A servo's upper housing covers the gears, carries the output's upper bearing and mounts the servo by four 4.4 mm holes on 48 × 10 mm, centred on a 40.5 × 20.5 mm body. With zero at the output axis, 9.5 mm from the lead end, and at the joint below: the mounting face is at height 3.6; the case below locates this one by a 38.44 × 18.44 mm spigot, 2 mm high, its corners cut back 5.2 mm and rounded to a 3 mm radius; the 10 × 2.5 mm bearing, on a 6 mm shaft, sits at 11.1 to 13.6 and the horn's spline starts at 14.6; gears reach 16.6 mm across up to 8.8, and 13.9 mm across at x 10.6 up to 10.9; 2 mm pins at x 10.6 and 19.15 end at 12.6 and 12.4; four M2 screws on 36.5 × 16.5 mm reach 6.6. A 1.5 mm stop pin, circling at 6 mm radius and reaching 10.6, must be halted 100° either side of the lead end with 217 N, while the bearing takes 150 N and the first pin 175 N; 3,000 a year.

I mill this from 6061-T6, because the bearing and both pins need seats cut together from one side. A casting would need the same cuts after its tool was paid for.

The gear room leaves a 1 mm wall, which clears the 16.6 mm wheel by 0.22 mm at the end. Its roof steps with the gears and the outside steps with it, so much of the roof stays about 1 mm thick. One straight wall across the room, parted by the bearing's mouth, forms both stop shoulders. The round pin meets it along a 1.4 mm line, so 217 N dents the aluminium until the contact is about 0.19 mm wide, at some 830 MPa or three times the yield strength. That dent is 0.006 mm deep and moves the stop by less than 0.1°.

The bearing seat is 9.995 mm, a light press, relieved above the inner ring. The pins enter 2.03 mm blind seats in two bosses, so the housing slides on and off. At the first, 175 N over 2 × 1.35 mm is 65 MPa.

Ears 2.4 mm thick carry the four holes, opened to the ends by slots. The screws get 7.4 mm of thread, more than the 6.6 they use.

The part in CadQuery (millimetres):

```python
"""Top case.

The solid's origin is the middle of the body, at the joint below; the output axis lies at x -10.75.
Heights named _Z count from the servo's underside, 12.2 below that joint.
"""

import math
import cadquery as cq

LENGTH, WIDTH, HEIGHT = 40.5, 20.5, 26.8
CORNER = 1.0  # chamfer of the upright corners
EDGE = 0.2  # chamfer of the upper edges, and of most lead-ins
SEAM_Z = 12.2
EAR_UNDER_Z, EAR_Z = 15.8, 18.2
LOW_SHOULDER_Z, SHOULDER_Z, FIELD_Z, BOSS_Z = 23.8, 24.6, 25.8, 26.3
BOSS_D, CROWN_D, CROWN_EDGE, SHAFT_HOLE_D = 15.4, 11.0, 0.3, 6.15
FIELD_END_X, FIELD_W, FIELD_R = 16.8, 18.4, 0.5
SCALLOP_R, SCALLOP_ANGLE = 2.0, 59  # it touches the boss at this angle from X
LABEL_X, LABEL_L, LABEL_W, LABEL_R, LABEL_DEPTH = 8.7, 10.6, 16.4, 1.1, 0.2
EAR_SPAN, EAR_R = 54.0, 1.6
MOUNT_PITCH, MOUNT_D, MOUNT_SLOT = (48.0, 10.0), 4.4, 3.2
SCREW_PITCH = (36.5, 16.5)
SCREW_D = 2.0
SCREW_THREAD, SCREW_DRILL_D, SCREW_DRILL = 7.4, 1.6, 9.0
ROOM_LEG, ROOM_R = 5.2, 3.0
GEAR_ROOM = 1.0
STOP_Z, LOW_ROOF_Z, ROOF_Z, HIGH_ROOF_Z = 21.3, 23.0, 23.6, 24.7
HIGH_ROOF_X, HIGH_ROOF_L, HIGH_ROOF_W = 8.8, 13.4, 16.4
POCKET_R = 2.2
TIP_GAP = 0.22  # between gear tips and the case
STAGES = [
    (0.3, 9, 44, 0.3, 0.018),
    (0.3, 12, 45, 0.4, 0.018),
    (0.3, 12, 45, 0.4, 0.012),
    (0.4, 13, 40, 0.3, 0.008),
]
WHEELS = [dict(module=m, teeth=large, shift=-shift, backlash=backlash) for m, small, large, shift, backlash in STAGES]
CENTRES = [m * (small + large) / 2 for m, small, large, *_ in STAGES]
OUTPUT_X = -LENGTH / 2 + 9.5
CENTRE_X = OUTPUT_X + CENTRES[3]
SECOND_X = CENTRE_X + CENTRES[2]
END_PLAY = 0.05
THIRD_Z = 21.3
THIRD_FACE = 1.8
STACK_Z = THIRD_Z + THIRD_FACE
PIN_D = 2.0
TOP_SEAT_D = PIN_D + 0.03
PIN_BOSS_D = 4.0
TOP_SEAT_Z = 25.0
OVERTRAVEL = 10
STOP_PIN_D = 1.5
STOP_PIN_R = 6.0
TRACK_D, TRACK_R, TRACK_Z = 14.0, 1.1, 23.3  # the roof over the pin's track clears the longest pin that ISO 8748 allows
BEARING_D = 10.0
BEARING_W = 2.5
BEARING_SEAT_D = BEARING_D - 0.005
BEARING_MOUTH_D = 10.8
RING_RELIEF_D = 8.8
RING_RELIEF = 0.2
UPPER_BEARING_Z = 23.3


def tip_d(module, teeth, shift, **_):
    return module * (teeth + 2 + 2 * shift)


def block(length, width, height, x=0.0, z=0.0):
    """A box centred on (x, 0) that stands on height z."""
    return cq.Workplane("XY", origin=(x, 0, z)).box(length, width, height, centered=(True, True, False))


def disc(d, height, x=0.0):
    return cq.Workplane("XY", origin=(x, 0, 0)).circle(d / 2).extrude(height)


def pad(body, edge=EDGE):
    """The body with its upper edge chamfered."""
    return body.faces(">Z").edges().chamfer(edge)


def room(inset, height):
    """The eight-sided room that passes inside the case screws."""
    return (
        block(LENGTH - 2 * inset, WIDTH - 2 * inset, height)
        .edges("|Z").chamfer(ROOM_LEG)
        .edges("|Z").fillet(ROOM_R)
    )


def ears():
    height = EAR_Z - EAR_UNDER_Z
    plane = cq.Workplane("XY", origin=(0, 0, EAR_UNDER_Z - SEAM_Z))
    holes = plane.rarray(*MOUNT_PITCH, 2, 2).circle(MOUNT_D / 2).extrude(height)
    slots = (
        plane.rarray(EAR_SPAN, MOUNT_PITCH[1], 2, 2)
        .rect(EAR_SPAN - MOUNT_PITCH[0], MOUNT_SLOT)
        .extrude(height)
    )
    return (
        block(EAR_SPAN, WIDTH, height, z=EAR_UNDER_Z - SEAM_Z)
        .edges("|Z").fillet(EAR_R)
        .cut(holes)
        .cut(slots)
    )


def raised(end_x, width, height):
    """The boss, run out through a scallop on each side into a strip of that width."""
    touch = math.radians(SCALLOP_ANGLE)
    middle = (touch + 3 * math.pi) / 2
    foot_x, foot_y = OUTPUT_X + BOSS_D / 2 * math.cos(touch), BOSS_D / 2 * math.sin(touch)
    centre_x, centre_y = foot_x + SCALLOP_R * math.cos(touch), foot_y + SCALLOP_R * math.sin(touch)
    dip_x, dip_y = centre_x + SCALLOP_R * math.cos(middle), centre_y + SCALLOP_R * math.sin(middle)
    crest_x, crest_y = centre_x + SCALLOP_R, centre_y
    return (
        cq.Workplane("XY")
        .moveTo(foot_x, -foot_y)
        .threePointArc((OUTPUT_X - BOSS_D / 2, 0), (foot_x, foot_y))
        .threePointArc((dip_x, dip_y), (crest_x, crest_y))
        .lineTo(crest_x, width / 2)
        .lineTo(end_x, width / 2)
        .lineTo(end_x, -width / 2)
        .lineTo(crest_x, -width / 2)
        .lineTo(crest_x, -crest_y)
        .threePointArc((dip_x, -dip_y), (foot_x, -foot_y))
        .close()
        .extrude(height)
    )


def gear_roof(height):
    """Room for the third wheel and the second gear, behind the two stop shoulders."""
    return (
        room(GEAR_ROOM, height)
        .intersect(block(LENGTH, WIDTH, height, CENTRE_X + LENGTH / 2))
        .edges("|Z and <X").fillet(POCKET_R)
        .union(disc(tip_d(**WHEELS[2]) + 2 * TIP_GAP, height, CENTRE_X))
    )


def high_roof(height):
    return block(HIGH_ROOF_L, HIGH_ROOF_W, height, HIGH_ROOF_X).edges("|Z").fillet(POCKET_R)


def stop_room(height):
    """The stop pin's sweep; its straight wall forms the two stop shoulders."""
    end = OUTPUT_X + STOP_PIN_R * math.sin(math.radians(OVERTRAVEL)) + STOP_PIN_D / 2
    return (
        room(GEAR_ROOM, height)
        .intersect(block(LENGTH, WIDTH, height, end - LENGTH / 2))
        .edges("|Z and >X").fillet(POCKET_R)
    )


def track(height):
    """The part of the stop pin's room that lies under the boss, where the roof can stand higher."""
    return (
        disc(TRACK_D, height, OUTPUT_X)
        .intersect(stop_room(height))
        .edges("|Z and >X").fillet(TRACK_R)
    )


body = block(LENGTH, WIDTH, LOW_SHOULDER_Z - SEAM_Z).edges("|Z").chamfer(CORNER)
shoulder = raised(LENGTH / 2, WIDTH, SHOULDER_Z - SEAM_Z).edges("|Z and >X").chamfer(CORNER)
field = raised(FIELD_END_X, FIELD_W, FIELD_Z - SEAM_Z).edges("|Z and (>Y or <Y)").fillet(FIELD_R)
label = block(LABEL_L, LABEL_W, LABEL_DEPTH, LABEL_X, FIELD_Z - SEAM_Z - LABEL_DEPTH).edges("|Z").fillet(LABEL_R)
top = (
    pad(ears())
    .union(pad(body))
    .union(pad(shoulder))
    .union(pad(field))
    .union(pad(disc(BOSS_D, BOSS_Z - SEAM_Z, OUTPUT_X)))
    .union(pad(disc(CROWN_D, HEIGHT - SEAM_Z, OUTPUT_X), CROWN_EDGE))
    .cut(label)
)

# Gear room with its stop shoulders and two pin bosses
top = (
    top.cut(room(GEAR_ROOM, STOP_Z - SEAM_Z))
    .cut(stop_room(LOW_ROOF_Z - SEAM_Z))
    .cut(track(TRACK_Z - SEAM_Z))
    .cut(gear_roof(ROOF_Z - SEAM_Z))
    .cut(high_roof(HIGH_ROOF_Z - SEAM_Z))
)
joint = top.faces("<Z")
top = joint.newObject(joint.val().innerWires()).edges().chamfer(EDGE)
pins = [(CENTRE_X, 0), (SECOND_X, 0)]
pin_boss_z = STACK_Z + END_PLAY - SEAM_Z
top = top.union(
    cq.Workplane("XY", origin=(0, 0, pin_boss_z))
    .pushPoints(pins)
    .circle(PIN_BOSS_D / 2)
    .extrude(TOP_SEAT_Z - STACK_Z)
)
top = (
    top.faces("<Z")
    .workplane(offset=-pin_boss_z, origin=(0, 0, 0))
    .pushPoints(pins)
    .cskHole(TOP_SEAT_D, TOP_SEAT_D + 2 * EDGE, 90, TOP_SEAT_Z - STACK_Z - END_PLAY)
)

# Bearing seat, relieved over the inner ring
mouth, seat = TRACK_Z - SEAM_Z, UPPER_BEARING_Z + BEARING_W - SEAM_Z
section = [(0, 0), (BEARING_MOUTH_D, 0), (BEARING_MOUTH_D, mouth), (BEARING_SEAT_D + 2 * EDGE, mouth),
           (BEARING_SEAT_D, mouth + EDGE), (BEARING_SEAT_D, seat), (RING_RELIEF_D, seat), (RING_RELIEF_D, seat + RING_RELIEF),
           (SHAFT_HOLE_D, seat + RING_RELIEF), (SHAFT_HOLE_D, HEIGHT), (0, HEIGHT)]
top = top.cut(
    cq.Workplane("XZ", origin=(OUTPUT_X, 0, 0))
    .polyline([(d / 2, z) for d, z in section])
    .close()
    .revolve(360, (0, 0, 0), (0, 1, 0))
)

# Tapped holes for the case screws
top = (
    top.faces("<Z")
    .workplane(origin=(0, 0, 0))
    .rarray(*SCREW_PITCH, 2, 2)
    .hole(SCREW_D, SCREW_THREAD)
    .rarray(*SCREW_PITCH, 2, 2)
    .hole(SCREW_DRILL_D, SCREW_DRILL)
)

result = top
```
